Under a toy's base, one corner holds the slide switch and the battery's solder tags. This piece shuts that corner against fingers and keeps switch and tags in place.

Datum: the base's rim plane, the side wall's outer face, and the middle of the knob's 3 mm travel.
- Walls 1.5 mm thick. The inside runs from 12 mm behind the middle of the travel to 15 mm ahead; the ceiling is 9.5 mm up, higher over the tags and the fuse. The rear wall reaches only 8.5 mm in; beyond it the corner is open to the rear.
- Battery door opening: starts 18.4 mm in.
- Switch: 1.8 to 7.3 mm in, 11.5 mm long, underside 3.9 mm up. Its 3 mm knob, centred 6.7 mm up, passes a 7.4 mm notch open to the rim.
- Two tags: 15 to 19 mm in, 5.3 mm behind and 5.7 mm ahead, undersides 11.4 mm up.
- A fuse, on its legs between the rear tag and the switch's middle pin: 7.9 mm disc, centred 12.5 mm in, 0.5 mm ahead and 16.6 mm up, to stay 1.5 mm clear of plastic. Its lower leg is 6.7 mm up.
- Two bosses for 2.3 × 8 mm pan-head screws: 12 mm in, 7 mm either way, ends 3.7 mm up and 4.4 mm across. A rib runs from each to the side wall, its underside 4.7 mm up.
- Two 1.1 mm leads leave rearward, 15.6 mm in.
- Nothing may stand below the rim. 100,000 a year.

Everything this piece holds is above it, so it is a 1.4 mm plate with walls and ribs on one side only. It is moulded in ABS, with the whole piece in one half of the mould. It sits 0.3 mm inside the rim and clears the walls by 0.25 mm.

The long wall, 18 mm in, closes the side toward the battery door and rises to 0.05 mm under the solder tags, so they cannot be pushed down. The short rear wall has a 1.3 mm wide notch for the leads. Two ribs end 0.05 mm below the switch and keep it in its seat. A tongue fills the notch under the knob and leaves 0.3 mm for it to slide.

The screw heads sink into 2 mm wells, so nothing scratches the table. The wells' upper mouths fit 0.8 mm over the bosses and centre the cover before the screws go in.

The part in CadQuery (millimetres):

```python
"""Switch cover. Shuts the corner over the switch, the fuse and both solder tags, and holds the tags and the switch in their seats.

Drawn in the base's frame: z runs up from the rim plane, the side wall's outer face is at x = 39, and the middle of the knob's travel is at y = 52.5, with +y ahead.
"""

import cadquery as cq

WALL, DRAFT, RIB_DRAFT = 1.5, 1, 0.6
SCREW_HOLE = 2.5
HEAD_ROOM = 4.9
BOSS_D = 4.8
BASE_HALF, BASE_STEP, BASE_FRONT = 39, 39, 69
DECK = 11
UNDER_DECK = DECK - WALL
HUMP_Y = (40, 65.4)
CELL_Z = 17
TAG_DROP = 5.6
TAG_Z = CELL_Z - TAG_DROP
SWITCH_AT = (37.2, 52.5, 6.7)
SWITCH_BODY = (5.5, 11.5, 5.6)
KNOB = 3
SWITCH_SCREWS, SWITCH_SCREW_FACE, SWITCH_SEAT, NEST_END = [(27, 45.5), (27, 59.5)], 2.3, 3.7, 4.7
SWITCH_LID, SWITCH_LID_EDGE, SWITCH_LID_PLAY, SWITCH_LID_WALL = (0.3, 1.7), 21, 0.25, 1.3
NOTCH_DRAFT = 3
LEAD_D, LEAD_WAY_X = 1.1, 23.4


def about(middle, size):
    return middle - size / 2, middle + size / 2


def block(x, y, z0, z1, draft=0):
    """A block over the spans x and y, which has its full size at z0 and narrows toward z1 with draft."""
    plane = cq.Plane(origin=(sum(x) / 2, sum(y) / 2, z0), xDir=(1, 0, 0), normal=(0, 0, z1 - z0))
    return cq.Workplane(plane).rect(x[1] - x[0], y[1] - y[0]).extrude(abs(z1 - z0), taper=draft)


(x, y, z), (depth, _, height), (face, back) = SWITCH_AT, SWITCH_BODY, SWITCH_LID
shrink = WALL + SWITCH_LID_PLAY
edge, wall, near, far = SWITCH_LID_EDGE, SWITCH_LID_WALL, BASE_STEP + shrink, BASE_FRONT - shrink

cover = block((edge, BASE_HALF - shrink), (near, far), face, back).edges("|Z").edges(">X and >Y").fillet(4.5 - shrink)

# Walls on the two open sides reach the deck; the long one goes on up to the tags, and the two leads pass a notch in the short one
walls = (
    cq.Workplane("XY", origin=(0, 0, back))
    .polyline([(edge, near), (x - depth, near), (x - depth, near + wall), (edge + wall, near + wall), (edge + wall, far), (edge, far)])
    .close()
    .extrude(TAG_Z - 0.05 - back, taper=RIB_DRAFT)
)
cover = cover.union(walls)
for span in ((BASE_STEP, HUMP_Y[0] + WALL + 0.7), (HUMP_Y[1] - WALL - 0.4, BASE_FRONT)):
    cover = cover.cut(block((edge - 1, x), span, TAG_Z + 1, UNDER_DECK - 0.1, DRAFT))
cover = cover.cut(block(about(LEAD_WAY_X, LEAD_D + 0.2), about(near, 4), UNDER_DECK, UNDER_DECK - 2 * LEAD_D - 0.1, DRAFT))

# A tongue fills the notch under the knob, and two ribs bear on the switch
cover = cover.union(block((x - 1, BASE_HALF - 0.1), about(y, 6.6), face, back))
cover = cover.union(block((x + 0.3, BASE_HALF - 0.1), about(y, 6.6), back, z - KNOB / 2 - 0.3, NOTCH_DRAFT))
for side in (-1, 1):
    cover = cover.union(block((x - depth + 0.5, x - 0.3), about(y + side * 4.4, 1.2), back, z - height / 2 - 0.05, DRAFT))

# Sunk screw wells, whose mouths centre the cover on the base's bosses
mouth, well_end, lead_in = (BOSS_D - 0.2) / 2, NEST_END - 0.2, 0.3
bore = (
    cq.Workplane("XZ")
    .polyline([
        (0, face),
        (HEAD_ROOM / 2, face),
        (HEAD_ROOM / 2, SWITCH_SCREW_FACE),
        (SCREW_HOLE / 2, SWITCH_SCREW_FACE),
        (SCREW_HOLE / 2, SWITCH_SEAT),
        (mouth, SWITCH_SEAT),
        (mouth, well_end - lead_in),
        (mouth + lead_in, well_end),
        (0, well_end),
    ])
    .close()
    .revolve(360, (0, 0), (0, 1))
)
for at in SWITCH_SCREWS:
    well = cq.Workplane("XY", origin=(*at, back)).circle(7.4 / 2).extrude(well_end - back, taper=DRAFT)
    cover = cover.union(well).cut(bore.translate((*at, 0)))

result = cover
```
